Between a touch screen and the bezel in front of it, something soft must close the gap against dust and keep the glass off the hard frame. The screen measures 362 x 217 mm with corners of radius 2. The bezel's window, centred on it, is 346 x 195 mm, and clamps behind the screen leave a gap of 1 mm. The part must not cover the picture and should stay out of sight when the screen is centred. Indoor use, 30 a year.

A gap that varies a little over a large printed bezel calls for a material that gives, so I choose black foam. It is 1.5 mm thick when free and is squeezed by a third to fill the 1 mm gap.

The outside follows the screen, 362 x 217 mm, so the foam can be stuck on by lining up edges. The opening is 347 x 196 mm, which sets its edge 0.5 mm behind the window's all round. That leaves bands 7.5 mm wide at the sides and 10.5 mm at top and bottom, wide enough to handle as one piece without tearing.

It is a flat outline, laser-cut from sheet, so 30 a year need no cutting die.

The part in build123d (millimetres):

```python
"""Screen gasket."""

from build123d import *

CUT = Mode.SUBTRACT
WINDOW_W = 346
WINDOW_H = 195
SCREEN_W = 362
SCREEN_H = 217
GASKET_T = 1.5


def rounded(w, h, r, points=((0, 0),), plane=Plane.XY):
    with BuildSketch(plane) as sketch:
        with Locations(*points):
            RectangleRounded(w, h, r) if r else Rectangle(w, h)
    return sketch.sketch


with BuildPart() as gasket:
    extrude(rounded(SCREEN_W, SCREEN_H, 2), amount=GASKET_T)
    extrude(rounded(WINDOW_W + 1, WINDOW_H + 1, 1), amount=GASKET_T, mode=CUT)

result = gasket.part
```
